Two uprights, front and back, carry the arm end of a movable robot cabinet; 600 are needed a year. Each stands on a floor plate whose top is 140 mm above the floor, and ends under the deck at 1140. Rails 50 mm wide meet it square, centred at 165, 410, 968 and 1115 mm. On its centreline, M6 screws, which reach 14 mm in, hold the front or back panels at 165, 320, 360, 748 and 1115 mm, and the left wall and skirt, on the face next to it, at 190, 295, 385, 715 and 1062. The M16 stud of a levelling foot rises up its middle to 175 mm. An emergency stop of the arm presses each post with about 2.7 kN. It works indoors.

The rails are 50 mm wide, so I take 50 x 50 x 3 square tube in S235, sawn to 1000 mm and welded in. Strength doesn't decide it: with two 9 mm holes in a section, about 490 mm² remain, and 2.7 kN gives under 6 MPa of plain compression. It comes in through the rail at 968, on the post's side, 25 mm off the middle one way and 12 mm the other, which bends the post with 68 and 32 N m and adds about 15 MPa. That rail also sags under the arm and turns the post with it. At worst, with both posts' 5.4 kN on the middle of its 716 mm and its ends held fast, that is 5.4 x 716 / 8 = 483 N m, or about 73 MPa more. All told it stays under 100 MPa, and S235 yields at 235. Three millimetres is too thin for a useful M6 thread, but it is just within the grip of a blind rivet nut. Each screw therefore gets a 9 mm hole with a small countersink, so that the nut's head lies flush under the panel.

The panel holes go through both opposite walls. One post then serves front and back, at the price of five unused holes. At the lowest row a screw's tip reaches to 11 mm from the middle and the foot's stud to 8, which leaves 3 mm between them. The holes are drilled in a jig, and the post is powder coated with the welded frame.

CAD program (build123d, mm):

```python
"""Corner post, drawn lying down: x is the height above the floor, and z looks toward the left wall."""

from functools import cache
from types import SimpleNamespace
from build123d import *

DECK_Z = 1150  # above the floor
LEFT_X = -165
RIGHT_X = 745
HALF_DEPTH = 410
SHEET = 2
DECK_T = 10
BOX, BOX_WALL = 50, 3  # the frame's square tube
POST_X = (LEFT_X + SHEET + BOX / 2, 225, RIGHT_X - BOX / 2)
POST_Y = HALF_DEPTH - SHEET - BOX / 2
FLOOR_Z, FLOOR_T = 128, 12
FRAME_LOW, FRAME_TOP = FLOOR_Z + FLOOR_T, DECK_Z - DECK_T
UPPER_ROW, LOWER_ROWS, BOTTOM_ROWS = FRAME_TOP - BOX / 2, (748, 360), (320, FRAME_LOW + BOX / 2)  # panel screws
WALL_ROWS, WALL_SKIRT_ROWS, DECK_SCREW_X = (1062, 715, 385), (295, 190), (-80, 300, 680)
RAIL_SCREW_X = (62, 656)
SHELF_HALF = 300
RIVET_NUT_D = 9
STUD_WAY = 18
ABOVE, BELOW, NEAR, FAR = Location(), Rot(180, 0, 0), Rot(90, 0, 0), Rot(-90, 0, 0)  # axes along +z, -z, -y and +y


def lift(z):
    return Pos(0, 0, z)


def spin(degrees):
    return Rot(0, 0, degrees)


def turned(outline, at=ABOVE, corner=chamfer):
    """A solid of revolution about z; a third number in a corner (radius, z) breaks it."""
    with BuildPart() as solid:
        with BuildSketch(Plane.XZ) as section:
            with BuildLine():
                Polyline(*[p[:2] for p in outline], close=True)
            make_face()
            for r, z, size in [p for p in outline if len(p) == 3]:
                corner(section.vertices().sort_by_distance((r, z, 0))[0], size)
        revolve(axis=Axis.Z)
    return at * solid.part


def holes(places, d, depth, thread=0, pitch=0, sink=0, bore=None, ream=False):
    """Holes that go in against each place's z. thread: the tapped length; sink: a countersink's diameter; bore: a counterbore's diameter and depth."""
    return [SimpleNamespace(place=place, d=d, depth=depth, thread=thread, pitch=pitch, sink=sink, bore=bore, ream=ream) for place in places]


def drills(hole_list):
    """What the holes take away."""
    cutters = []
    for h in hole_list:
        mouth = [(h.d / 2, 0)]
        if h.thread:
            mouth = [((h.d + h.pitch) / 2, 0), ((h.d + h.pitch) / 2, -h.thread), (h.d / 2, -h.thread)]
        elif h.sink:
            mouth = [(h.sink / 2, 0), (h.d / 2, (h.d - h.sink) / 2)]
        elif h.bore:
            mouth = [(h.bore[0] / 2, 0), (h.bore[0] / 2, -h.bore[1]), (h.d / 2, -h.bore[1])]
        cutters.append(turned([(0, 0), *mouth, (h.d / 2, -h.depth), (0, -h.depth)], h.place * spin(37)))
    return cutters


RAIL_FROM, CROSS_HALF = POST_X[0] + BOX / 2, POST_Y - BOX / 2
SHELF_SCREW_Y = SHELF_HALF - 15


def rivet_holes(places):
    return holes(places, RIVET_NUT_D, BOX_WALL + 2, sink=RIVET_NUT_D + 1)


def side_holes(places):
    """In both side walls, so that one tube serves front and back."""
    return rivet_holes([Pos(x, 0, 0) * side * lift(BOX / 2) for x in places for side in (NEAR, FAR)])


def top_holes(places):
    return rivet_holes([Pos(x, 0, BOX / 2) for x in places])


def frame_tubes():
    """From, to and holes of each tube, which lies along its own x."""
    return {"long rail": (RAIL_FROM, RIGHT_X, side_holes(POST_X[1:]) + top_holes(DECK_SCREW_X) + holes([Pos(POST_X[2], 0, 0) * side * lift(BOX / 2) for side in (ABOVE, BELOW)], STUD_WAY, BOX_WALL + 2)),
            "corner post": (FRAME_LOW, FRAME_TOP, side_holes((UPPER_ROW, *LOWER_ROWS, *BOTTOM_ROWS)) + top_holes(WALL_ROWS + WALL_SKIRT_ROWS)),
            "post": (FRAME_LOW + BOX, FRAME_TOP - BOX, side_holes((*LOWER_ROWS, BOTTOM_ROWS[0]))),
            "cross rail": (-CROSS_HALF, CROSS_HALF, top_holes((-SHELF_SCREW_Y, SHELF_SCREW_Y))),
            "left brace": (RAIL_FROM, POST_X[1] - BOX / 2, side_holes(RAIL_SCREW_X[:1])),
            "right brace": (POST_X[1] + BOX / 2, POST_X[2] - BOX / 2, side_holes(RAIL_SCREW_X[1:]))}


@cache
def make_frame_tube(which):
    start, end, hole_list = frame_tubes()[which]
    with BuildPart() as tube:
        with BuildSketch(Plane.YZ.offset(start)):
            RectangleRounded(BOX, BOX, 2 * BOX_WALL)
            RectangleRounded(BOX - 2 * BOX_WALL, BOX - 2 * BOX_WALL, BOX_WALL, mode=Mode.SUBTRACT)
        extrude(amount=end - start)
        add(drills(hole_list), mode=Mode.SUBTRACT)
    return tube.part


result = make_frame_tube('corner post')
```
